A robot's liquid tank stands in a sheet-metal cradle between two uprights. One bracket on each side must tie the cradle to the upright, so that it doesn't rock when the robot brakes. 1,000 a year, the same part on both sides.

Datum: the cradle's outer face and its pair of screw holes, in mm.
- Cradle: two M4 threads, one above the other, 15 apart.
- Upright: a parallel face 52 further out. It has one M4 thread, level with the middle of the pair and 33 behind it.
- Both faces are screwed from their open side.
- Load: about 40 N fore and aft when a full robot stops hard.
- The two neighbours may be out of line by half a millimetre.
- It is visible, and exposed to mist.

Two parallel faces 52 mm apart call for a strip with two bends. It is 2 mm steel, 30 mm high, laser-cut, folded and powder-coated. No tool is needed.

One flange lies on the cradle and the other on the upright, with a web across the gap. The flanges point in opposite directions, so each screw head stays open to a key.

The web is the weak section under braking. Taken as a cantilever, it sees 40 N × 50 mm = 2,000 N mm. A strip of 30 by 2 mm has a section modulus of 20 mm³, so the stress is 100 MPa, below the steel's yield.

The holes are 5.2 mm for M4 screws, which takes up the half millimetre of misalignment. The two screws on the cradle keep the stay from turning, so one is enough at the upright. The strip is symmetrical about its mid-height: turned over, it fits the other side.

CAD program (FreeCAD, mm):

```python
"""Stay, as it sits on the robot's left. x is measured from the robot's middle and y runs rearward.
The cradle's outer face lies at x = 165, and its pair of screw holes at y = -105, with the pair's middle at z = 0."""

import FreeCAD as App
import Part
from FreeCAD import Vector

HALF = 250  # half the robot's width: the holes are cut out to here
LEAN, LOOP_Y = 16, -197
RIDGE = 24
LINER_FRONT = [(0, 237, 60), (7, 225, 38), (RIDGE, 217, 0)]  # the upright's face toward the cradle: depth, distance from the robot's middle, slope
MIST_Y = 52
CHEEK_X = 165
STAY_Z, STAY_H, STAY_Y, STAY_FOOT, STAY_PITCH = 490, 30, -90, -105, 15
BRACKET_T = 2
CORE_Y = 35
STAY_SCREWS = (520, 790)
LOOP = App.Placement(Vector(0, LOOP_Y, 0), App.Rotation(Vector(1, 0, 0), -LEAN))
SIDES = (1, -1)  # here the upper hole of the pair, then the lower


def on_loop(y, z):
    """The robot's y and z of a place on the leaning upright, given by its depth and its height along the upright."""
    p = LOOP.multVec(Vector(0, y, z))
    return p.y, p.z


STAY_FEET = [(STAY_FOOT, STAY_Z + s * STAY_PITCH / 2) for s in SIDES]
STAY_X = LINER_FRONT[-1][1] - 0.1
STAY_EYE = on_loop(CORE_Y, STAY_SCREWS[0])[0] - MIST_Y

inner, outer = CHEEK_X + 1, STAY_X - 1

# The two sides of the sheet, half a thickness either side of its middle line
t = BRACKET_T / 2
front, rear = STAY_FOOT - 9, STAY_EYE + 9
left = [(inner - t, front), (inner - t, STAY_Y + t), (outer - t, STAY_Y + t), (outer - t, rear)]
right = [(inner + t, front), (inner + t, STAY_Y - t), (outer + t, STAY_Y - t), (outer + t, rear)]
points = [Vector(x, y, -STAY_H / 2) for x, y in right + left[::-1]]
stay = Part.Face(Part.makePolygon(points + points[:1])).extrude(Vector(0, 0, STAY_H))

# An inside radius of one thickness at each bend
for radius, corners in ((BRACKET_T, (right[1], left[2])), (2 * BRACKET_T, (left[1], right[2]))):
    middles = [Vector(x, y, 0) for x, y in corners]
    bends = [e for e in stay.Edges if any(e.CenterOfMass.distanceToPoint(m) < 0.01 for m in middles)]
    stay = stay.makeFillet(radius, bends)

holes = [(y, z - STAY_Z) for y, z in STAY_FEET] + [(STAY_EYE, 0)]
stay = stay.cut([Part.makeCylinder(5.2 / 2, HALF, Vector(0, y, z), Vector(1, 0, 0)) for y, z in holes])

result = stay
Part.show(result)
```
